Design the link between a robot arm's shoulder and elbow housings. The two sockets face each other on one axis, and their end faces are 458.1 mm apart.

| | Shoulder end | Elbow end |
|---|---|---|
| Socket bore | 122 H7 | 98 H7 |
| Depth | 14 | 13 |
| Outside at the seam | 136 | 110 |
| Radial M4 × 12 countersunk | 12 | 8 |
| Screws, from the end face | 7 | 6 |
| Reamed hole in the socket's floor, for a clocking pin | 5 mm at radius 57 | 4 mm at radius 45.5 |

The link carries the pins, which lie half a turn apart. The screws are evenly spaced, and each pin lies midway between two of them. The screw heads sit 0.3 mm under Ø131 and Ø106.

Bending at the shoulder's axis is 285 N m with the payload at full stretch, and 532 N m when the brake slips. At full stretch it falls to 130 N m at the elbow's axis, 636 mm further out. The tool is about 1 m beyond the middle of this link, so any bending shows there. A cable bundle runs inside. Weight counts, as the shoulder lifts it. Volume is 1,000 a year.

Different diameters at the two ends speak for a casting: a plain extruded tube would need two extra end pieces. This is a hollow gravity die casting in A356 with turned ends.

From Ø136 it narrows to a Ø102 waist, then opens to Ø110. The wall is 4 mm. Even at 532 N m the waist sees only 532,000 / 29,000 = 18 MPa, so stiffness matters more. With the payload at full stretch the tool sinks by about 0.7 mm through this tube's bending.

Toward the ends the wall thickens, which leaves about 8 mm for the screw threads. The spigots are turned to 122 g6 and 98 g6, a close sliding fit; the program draws them 121.95 and 97.95 mm across. They stop 0.3 mm short of the sockets' floors, so that the tube always bears on the end faces. Each spigot has a reamed hole, into which its clocking pin is pressed.

CAD program (CadQuery, mm):

```python
"""Upper tube."""

import cadquery as cq

UPPER_ARM = 636.1
PILOT_PLAY = 0.05  # H7/g6, the wide spigots between links
PRESS = 0.03  # pins in reamed holes: dowels are ground to m6, headed pins are knurled
LEAD_IN = 0.5
SINK = 2.24  # ISO 10642 head over its thread
SUNK = 0.3  # countersunk heads lie this far under a round face
DRILL_POINT = 0.3  # length of a 118 degree point over its diameter


class Neck:
    """The socket on which two links meet: the other link's spigot enters it, a diamond pin clocks it, and a band hides the radial screws."""

    def __init__(self, d, length, outside, bore, seat, screws, pin):
        self.d = d  # the link's outside at the seam
        self.length = length
        self.outside = outside
        self.bore = bore
        self.seat = seat  # where the bore ends in a shoulder, from the neck's root
        self.screw_size, self.screw_length, self.screw_count = screws
        self.pin = pin  # the diamond pin, half in the shoulder and half in the spigot

    @property
    def screw_z(self):
        """The middle of the overlap, unless the countersink would break the neck's end there."""
        return min((self.length + max(self.seat, 0)) / 2, self.length - 0.6 - SINK * self.screw_size / 2)


UPPER_ROOT = Neck(136, 14, 131, 122, 0, (4, 12, 12), (5, 10))
UPPER_TOP = Neck(110, 12, 106, 98, -1, (4, 12, 8), (4, 10))
ARM_REACH = 84
ELBOW_REACH = 68
UPPER_TUBE = UPPER_ARM - ARM_REACH - UPPER_ROOT.length - ELBOW_REACH - UPPER_TOP.length
UPPER_WAIST = [(30, 62.5), (70, 56.5), (130, 52.5), (230, 51), (350, 52.5)]  # along the tube, radius
TUBE_WALL = 4
SPIGOT_GAP = 0.3  # a tube bears on the neck's end, and stands clear of the shoulder
TUBE_LINE = [(UPPER_ROOT.d / 2, 0), *((r, z) for z, r in UPPER_WAIST), (UPPER_TOP.d / 2, UPPER_TUBE)]


def angles(count, half_step=False):
    return [(k + 0.5 * half_step) * 360 / count for k in range(count)]


def spigot_bores(neck, past=2):
    """The screw holes and the pin's hole in a spigot, in the frame of its neck."""
    d, length = neck.pin
    r, depth, point = (d - PRESS) / 2, length / 2 + 1, DRILL_POINT * (d - 0.2)
    bores = (
        cq.Workplane("XZ")
        .polyline([(0, -1), (r, -1), (r, depth), (0, depth + point)])
        .close()
        .revolve(360, (0, 0), (0, 1))
        .translate((0, (neck.bore - d) / 2 - 1.5, neck.seat + SPIGOT_GAP))
    )
    depth = neck.screw_length + SUNK - (neck.outside - neck.bore) / 2 + past
    screw = (
        cq.Workplane("YZ", origin=(neck.bore / 2 - depth, 0, neck.screw_z))
        .circle(neck.screw_size / 2)
        .extrude(depth + 1)
    )
    for a in angles(neck.screw_count, True):
        bores = bores.union(screw.rotate((0, 0, 0), (0, 0, 1), a))
    return bores


def spigot_length(neck):
    return neck.length - neck.seat - SPIGOT_GAP


def spigot_bore_r(neck):
    return neck.outside / 2 - neck.screw_length - 0.5


def tube_r(z):
    """The tube's outer radius at the height z."""
    side = cq.Edge.makeSpline([cq.Vector(*p) for p in TUBE_LINE])
    below, above = 0.0, 1.0
    for _ in range(40):
        middle = (below + above) / 2
        if side.positionAt(middle).y < z:
            below = middle
        else:
            above = middle
    return side.positionAt(below).x


def make_room(past=20):
    """The core: an even wall that thickens at both ends for the screws."""
    low, high = spigot_bore_r(UPPER_ROOT), spigot_bore_r(UPPER_TOP)
    heights = [25, *(z for z, r in UPPER_WAIST if z > 40), UPPER_TUBE - 25]
    side = [(tube_r(z) - TUBE_WALL, z) for z in heights]
    return (
        cq.Workplane("XZ")
        .moveTo(*side[0])
        .spline(side[1:], includeCurrent=True)
        .lineTo(high, UPPER_TUBE - 3)
        .lineTo(high, UPPER_TUBE + past)
        .lineTo(0, UPPER_TUBE + past)
        .lineTo(0, -past)
        .lineTo(low, -past)
        .lineTo(low, 3)
        .close()
        .revolve(360, (0, 0), (0, 1))
    )


def make_tube():
    """Waisted arm tube with a spigot at each end."""
    low, high = ((neck.bore - PILOT_PLAY) / 2 for neck in (UPPER_ROOT, UPPER_TOP))
    z0, z1 = -spigot_length(UPPER_ROOT), UPPER_TUBE + spigot_length(UPPER_TOP)
    arm = (
        cq.Workplane("XZ")
        .moveTo(*TUBE_LINE[0])
        .spline(TUBE_LINE[1:], includeCurrent=True)
        .lineTo(high, UPPER_TUBE)
        .lineTo(high, z1 - LEAD_IN)
        .lineTo(high - LEAD_IN, z1)
        .lineTo(0, z1)
        .lineTo(0, z0)
        .lineTo(low - LEAD_IN, z0)
        .lineTo(low, z0 + LEAD_IN)
        .lineTo(low, 0)
        .close()
        .revolve(360, (0, 0), (0, 1))
    )
    root_bores = spigot_bores(UPPER_ROOT).translate((0, 0, -UPPER_ROOT.length))
    top_bores = (
        spigot_bores(UPPER_TOP)
        .rotate((0, 0, 0), (1, 0, 0), 180)
        .translate((0, 0, UPPER_TUBE + UPPER_TOP.length))
    )
    return arm.cut(make_room()).cut(root_bores).cut(top_bores)


result = make_tube()
```
